The suction motor of a dust station stands upright in a plastic casing. This part carries its lower end and keeps its hum out of the casing.
- Datum: the casing's floor. A round socket rises from it, 32.2 mm across at its mouth and 8 mm deep, slightly narrower at the bottom.
- The motor ends in a round nose, 24 mm across and 9 mm long. Its end face must sit 4 mm above the floor.
- The motor weighs 0.85 kg and turns at 35,000 rpm. It runs for some seconds at a time. A rubber ring 4 mm thick holds its top. Before the foot gives, the part above reaches 0.8 mm into that ring over about 400 mm², and so presses the motor down on the foot.
- Warm exhaust air flows past.
- It is fitted by hand, without glue, before the motor is lowered in.
- Needed: 30,000 a year.

At 35,000 rpm the motor shakes at 583 Hz, so metal must not touch the casing anywhere. The foot is a rubber cup that separates them below and all round.

Its floor is 4 mm thick, which sets the motor's height. The weight, 8.3 N on about 350 mm² of rubber, is only 0.02 MPa. The ring on top presses much harder. Ring and floor are equally thick and loaded over similar areas, so they share the 0.8 mm, about 0.4 mm each. That is 10% of the floor; at a modulus of about 4 MPa (EPDM of 60 Shore A) it makes 0.4 MPa, or 140 N. The rubber bears that, but the motor's end face then sits about 3.6 mm above the casing's floor, not 4 mm. It still has rubber under it, and the ring stays squeezed, but the height is missed. To meet it, the floor must be 4.5 mm thick and the ring on top 3.5 mm. Together they still share 0.8 mm; the thicker floor gives about 0.5 mm of it, at about 150 N, and the end face sits at 4 mm. The cup's wall is a little over 4 mm and fills the space between nose and socket.

It holds by its own squeeze. The bore is 23.4 mm for the 24 mm nose, and the outside is 32.1 to 32.3 mm for the tapered socket, with a rounded lower edge to start it. The cup is 10 mm high and stands 2 mm out of the socket, so the nose can't lean on the socket's rim.

EPDM stands the warm air. The part is pressed and cured in a simple two-part mould.

CAD program (build123d, mm):

```python
"""Fan foot. The casing's floor, the brief's datum, is at z = 26 here."""

from build123d import *

WALL = 2
ROOT = 1
CASING_Z = (24, 124)
FAN_Z = (30, 122)


def outline(*corners):
    """A polygon; a corner (x, y, r) is rounded."""
    with BuildSketch() as s:
        Polygon(*[c[:2] for c in corners], align=None)
        for x, y, r in (c for c in corners if len(c) > 2):
            fillet(s.vertices().sort_by_distance((x, y, 0))[0], r)
    return s.sketch


def turned(*profile, at=(0, 0), start=0, arc=360):
    """The profile (r, z) revolved about an upright axis."""
    section = Plane.XZ.rotated((0, 0, start)) * outline(*profile)
    with BuildPart() as p:
        revolve(section, Axis.Z, arc)
    return Pos(*at) * p.part


z = CASING_Z[0] + WALL
with BuildPart() as p:
    add(turned((5, z), (16.05, z, ROOT), (16.15, z + 10), (11.7, z + 10), (11.7, FAN_Z[0]), (5, FAN_Z[0])))

result = p.part
```
